The drive gearbox of a warehouse truck has a round side cover, and the joint must keep gear oil in; the whole joint lies below the oil level. Please design the seal between case and cover, 120 a year.

The case's flange is faced flat, 246 mm outside, round an opening of 204 mm. The cover is a flat steel disc of 244 mm. Eight M8 screws hold it on a 224 mm circle, with the first 22.5° from the horizontal. When they are tight, the cover's inner face stands 1.25 mm off the flange. The cover comes off for gear inspection, after which a new seal may be fitted.

Both faces are flat and plain, so a flat ring does the job and neither part needs a groove. Nitrile rubber stands up to gear oil. The ring is stamped out of sheet with a knife die, holes included.

The sheet is 1.5 mm thick. Squeezed to the 1.25 mm gap, it gives up 17% of its thickness, which presses it into both surfaces. Rubber keeps its volume, so the 20 mm band spreads to about 24 mm, some 2 mm at each edge.

The ring follows its neighbours: 244 mm outside like the cover, and 204 mm inside like the opening. Once squeezed, it stands some 2 mm past both edges. Outside that does no harm, and inside it leaves 200 mm open, which clears the crown wheel of 190 mm. The 9 mm holes pass the M8 screws. They sit in the middle of the 20 mm band and leave 5.5 mm of rubber on each side, so oil has to cross a sealed strip before it reaches a screw.

The part in build123d (millimetres):

```python
"""Case gasket."""

import math
from build123d import *

BOWL_R = 102
GASKET_T = 1.5
CLEAR = {3: 3.2, 5: 5.5, 6: 6.6, 8: 9, 10: 11, 12: 13.5, 14: 15.5, 16: 17.5}


def sin(a):
    return math.sin(math.radians(a))


def cos(a):
    return math.cos(math.radians(a))


def ring(d, count, start=0, at=(0, 0)):
    """Points of a bolt circle."""
    return [(at[0] + d / 2 * cos(start + 360 * k / count), at[1] + d / 2 * sin(start + 360 * k / count)) for k in range(count)]


def sized(spots, d):
    return [(x, y, d) for x, y in spots]


def polygon(points):
    """Corners (x, y) or (x, y, radius)."""
    with BuildSketch() as sketch:
        Polygon(*[p[:2] for p in points], align=None)
        for p in points:
            if len(p) > 2 and p[2]:
                fillet(sketch.vertices().sort_by_distance((p[0], p[1], 0))[0], p[2])
    return sketch.sketch


def shape(outline, holes=(), windows=(), slots=(), at=(0, 0), on=Plane.XY):
    """A plate's face: an outline or a diameter, less holes (x, y, d), windows and slots (x, y, length, width); at becomes its origin."""
    with BuildSketch() as sketch:
        if isinstance(outline, list):
            add(polygon(outline))
        elif isinstance(outline, Sketch):
            add(outline)
        else:
            Circle(outline / 2)
        for window in windows:
            add(polygon(window), mode=Mode.SUBTRACT)
        for x, y, d in holes:
            with Locations((x, y)):
                Circle(d / 2, mode=Mode.SUBTRACT)
        for x, y, length, width in slots:
            with Locations((x, y)):
                SlotOverall(max(length, width), min(length, width), rotation=90 * (width > length), mode=Mode.SUBTRACT)
    return on * Pos(-at[0], -at[1]) * sketch.sketch


CASE_COVER_BOLTS = ring(224, 8, 22.5)

with BuildPart() as p:
    extrude(shape(244, [(0, 0, 2 * BOWL_R)] + sized(CASE_COVER_BOLTS, CLEAR[8])), GASKET_T)

result = p.part
```
